Twelve coils, each on its own tooth, make a three-phase servo winding. Four in series form a phase.

- Each phase must give about 64 V at 200 Hz; a tooth links 0.94 mWb. Current is 8.6 A continuous.
- The insulated tooth is 12.1 mm wide and the core 70 mm long. End caps rise 4.3 mm above the core, with 1.7 mm corner radii.
- Along the tooth, the wire has room from 40.9 to 52.5 mm from the motor's axis. Teeth stand 30 degrees apart.
- At the ends it may rise 9 mm above the core.
- It is wound in place by a needle 2.8 mm wide, which must still pass between two finished coils.
- Both ends must be reached for joining at the motor's rear, beyond 53 mm from the axis.
- 72,000 coils a year.

The voltage sets the turns: 64/(4.44 x 200 x 0.00094) = 77 for a phase, so 19 turns a coil, 76 in series.

Enamelled copper of 1.3 mm, 1.4 mm over the enamel, carries 8.6/1.33 = 6.5 A/mm². It lies in layers of 7, 7 and 5, at 1.5 mm from turn to turn and 1.45 mm from layer to layer.

The third layer starts at the outer end, where the slot is wide, and stops after five turns. That leaves just over 3 mm between neighbouring coils for the needle. Seven turns would bring the gap down to about 1.5 mm.

The wire steps along the tooth a little in each corner, so its straight lengths in the slot stay parallel and pack closely. Over the caps three layers reach 4.3 + 0.7 + 2.9 + 0.7 = 8.6 mm.

Start and finish both leave at the rear and run outward to 55 mm from the axis, over the yoke, where they are linked.

CAD program (CadQuery, mm):

```python
"""Coil."""

import cadquery as cq

SHEETS = 140
SHEET_T = 0.5
TOOTH_W = 11
YOKE_Y = 53.1
LINER_T = 0.5
SLOT_PLAY = 0.05                                        # lets the liner slide into the stack; the varnish fills it
BOBBIN_CAP = 4.3
BOBBIN_R = 1.7
WIRE_D = 1.4
WIRE_PITCH = 1.45
ROWS = 8
TURNS = 19
TAIL_Y = 55
CORE_L = SHEETS * SHEET_T
LINED_TOOTH = TOOTH_W / 2 + SLOT_PLAY + LINER_T


def coil_corners():
    """The wire's corners about the middle of the core: (point, bend radius, how far it moves along the tooth in that bend)."""
    y, per_layer = YOKE_Y - SLOT_PLAY - LINER_T - WIRE_PITCH / 2 - 0.04, 4 * (ROWS - 1)
    grown = lambda layer: WIRE_D / 2 + layer * WIRE_PITCH
    corners = []
    for k in range(-1, 4 * TURNS - 1):
        side, end = ((1, -1), (-1, -1), (-1, 1), (1, 1))[k % 4]
        layer, next_layer = max(k, 0) // per_layer, (k + 1) // per_layer
        climbs = layer == next_layer and 0 <= k < 4 * TURNS - 2
        shift = climbs * (1 if layer % 2 else -1) * (ROWS - 1) * WIRE_PITCH / (per_layer - 1)
        corners.append((cq.Vector(side * (LINED_TOOTH + grown(next_layer)), y, end * (CORE_L / 2 + BOBBIN_CAP + grown(layer))), BOBBIN_R + grown(layer), shift))
        y += shift
    # both tails leave outward, over the yoke
    start, end, bend = corners[0][0] - cq.Vector(0, 0, 0.7), corners[-1][0], corners[0][1]
    return [(cq.Vector(start.x, TAIL_Y, start.z), 0, 0), (start, bend, 0), *corners[1:-1], (end, bend, 0), (cq.Vector(end.x, TAIL_Y, end.z), 0, 0)]


def coil_headings():
    corners = coil_corners()
    return [(b[0] - a[0] - cq.Vector(0, a[2], 0)).normalized() for a, b in zip(corners, corners[1:])]


corners, headings = coil_corners(), coil_headings()
edges = []
at = corners[0][0]
for (point, radius, shift), come, go in zip(corners[1:-1], headings, headings[1:]):
    start, end, handle = point - come * radius, point + go * radius + cq.Vector(0, shift, 0), 0.55 * radius
    edges.append(cq.Edge.makeLine(at, start))
    edges.append(cq.Edge.makeBezier([start, start + come * handle, end - go * handle, end]))
    at = end
edges.append(cq.Edge.makeLine(at, corners[-1][0]))
wire = cq.Workplane(obj=cq.Wire.assembleEdges(edges))

result = (
    cq.Workplane("XZ", origin=corners[0][0].toTuple())
    .circle(WIRE_D / 2)
    .sweep(wire, transition="transformed")
)
```
